The left lift arm of our loader hangs on an upright link made of two side plates. Please design the web that joins them along the rear.

Origin at the link's lower pivot, x forward, z up. The plates' rear edges run from (-5, 0) to a corner at (-4.5, 52), then toward (9.3, 58.9), where they round the upper pivot at (12, 53.5) with a 6 mm radius. The arm's heel, 5 mm in radius, turns there between the plates. A 9.5 mm cross tube passes through both plates at (2, 48.5).

The plates are 8.8 mm apart inside up to z = 17, and the outer one then leans out until they are 11.4 apart from z = 40. Three 3 mm hoses lie between them and need the front open.

The link pulls with up to 150 N and must not twist. 300 a year.

With the front open for the hoses, a web along the rear turns the two plates into a channel. It keeps them from folding and from sliding along each other, but an open channel is itself soft in twist: against that the link relies on the cross tube, welded into both plates, and on the bush welded between them at the lower pivot. I cut it by laser from 0.91 mm DC01, bend it once by 63° and weld it in before painting.

The long leg is 52 mm and follows the rear edges; the short one follows the top for 11 mm. Its width grows from 8.8 to 11.4 mm with the outer plate's lean.

The short leg stops 4.5 mm before the edge begins to round the pivot. There it is 1.8 mm clear of the arm's heel; carried on to the curve it would be only 0.1 mm clear. Below the bend it also passes the cross tube.

Two 5 mm tabs on the inner edge, 14 and 34 mm below the corner, enter the inner plate and set the height. There is also a cross slot of 5 x 1.1 mm, 10 mm below the corner.

The model, in FreeCAD:

```python
"""Left link back. x forward, y left, z up, from the loader's origin: the link's lower pivot lies at x = -98.5, z = 91."""

import FreeCAD as App
import Part
from FreeCAD import Vector
from math import asin, atan2, cos, degrees, dist, radians, sin

THIN = 0.91
TAB = 5  # a welded sheet finds its place by tabs of this length
LINK_FOOT = (-98.5, 91)
ARM_HEEL = (-86.5, 144.5)
SLIP = 0.2
TOWER = 50
TAIL = -110
LINK_IN, LINK_OUT, LINK_CRANK = 35.4, (46, 48.6), (108, 131)
LINK_FOOT_R, LINK_HEAD_R, LINK_CORNER = 5, 6, (-103, 143)
LINK_TABS = (14, 34)
LINK_SLOT = 10
LIFT_Y = 42


def polar(at, r, angle):
    return at[0] + r * cos(radians(angle)), at[1] + r * sin(radians(angle))


def heading(a, b):
    return degrees(atan2(b[1] - a[1], b[0] - a[0]))


def tangent(a, b, ra, rb):
    """Heading and ends of the line that touches two circles lying on its left."""
    way = heading(a, b) - degrees(asin((rb - ra) / dist(a, b)))
    return way, polar(a, ra, way - 90), polar(b, rb, way - 90)


def prism(points, along):
    """Extrudes the closed polygon through these points."""
    return Part.Face(Part.makePolygon([*points, points[0]])).extrude(along)


def slanted(at, angle):
    """A frame in the side view whose x rises at that angle."""
    return App.Placement(Vector(at[0], 0, at[1]), App.Rotation(Vector(0, 1, 0), -angle))


def strip_tabs(places, y):
    """Tabs in the strip's plane, between two y: here from the inner plate's outer face across the strip, as far as its outer edge where it is narrowest."""
    tab = Part.makeBox(TAB, y[1] - y[0], THIN, Vector(-TAB / 2, y[0], -THIN / 2))
    return [tab.transformed(at.toMatrix()) for at in places]


LINK_TOP = tangent(ARM_HEEL, LINK_CORNER, LINK_HEAD_R, 0)
LINK_BACK = tangent(LINK_CORNER, LINK_FOOT, 0, LINK_FOOT_R)
DOWN_LINK = slanted(LINK_CORNER, LINK_BACK[0]) * App.Placement(Vector(0, 0, THIN / 2), App.Rotation())
BACK_TABS = [DOWN_LINK * App.Placement(Vector(s, 0, 0), App.Rotation()) for s in LINK_TABS]

low, high = (y - THIN for y in LINK_OUT)

# section of the bent sheet: up the link's back, then forward along its top
came, goes = LINK_BACK[0] + 180, LINK_TOP[0] + 180
foot = LINK_BACK[2]
head = polar(LINK_TOP[1], 4.5, LINK_TOP[0])
inner_corner = polar(LINK_CORNER, THIN / cos(radians((goes - came) / 2)), (came + goes) / 2 - 90)
section = [foot, LINK_CORNER, head, polar(head, THIN, goes - 90), inner_corner, polar(foot, THIN, came - 90)]
strip = prism([Vector(x, 0, z) for x, z in section], Vector(0, TOWER, 0))

# the inner radius is one thickness
for (x, z), r in ((LINK_CORNER, 2 * THIN), (inner_corner, THIN)):
    middle = Vector(x, TOWER / 2, z)
    strip = strip.makeFillet(r, [e for e in strip.Edges if e.CenterOfMass.distanceToPoint(middle) < 1e-3])

# the strip's width, seen from the front
width = [
    (LINK_IN + THIN, 80),
    (low, 80),
    (low, LINK_CRANK[0] + 0.2),
    (high, LINK_CRANK[1] + 0.2),
    (high, 160),
    (LINK_IN + THIN, 160),
]
strip = strip.common(prism([Vector(0, y, z) for y, z in width], Vector(TAIL, 0, 0)))

strip = strip.multiFuse(strip_tabs(BACK_TABS, (LINK_IN, low))).removeSplitter()

slot = Part.makeBox(
    THIN + SLIP, TAB, 2 * THIN,
    Vector(LINK_SLOT - (THIN + SLIP) / 2, LIFT_Y - TAB / 2, -THIN),
)
strip = strip.cut(slot.transformed(DOWN_LINK.toMatrix()))

result = strip
Part.show(result)
```
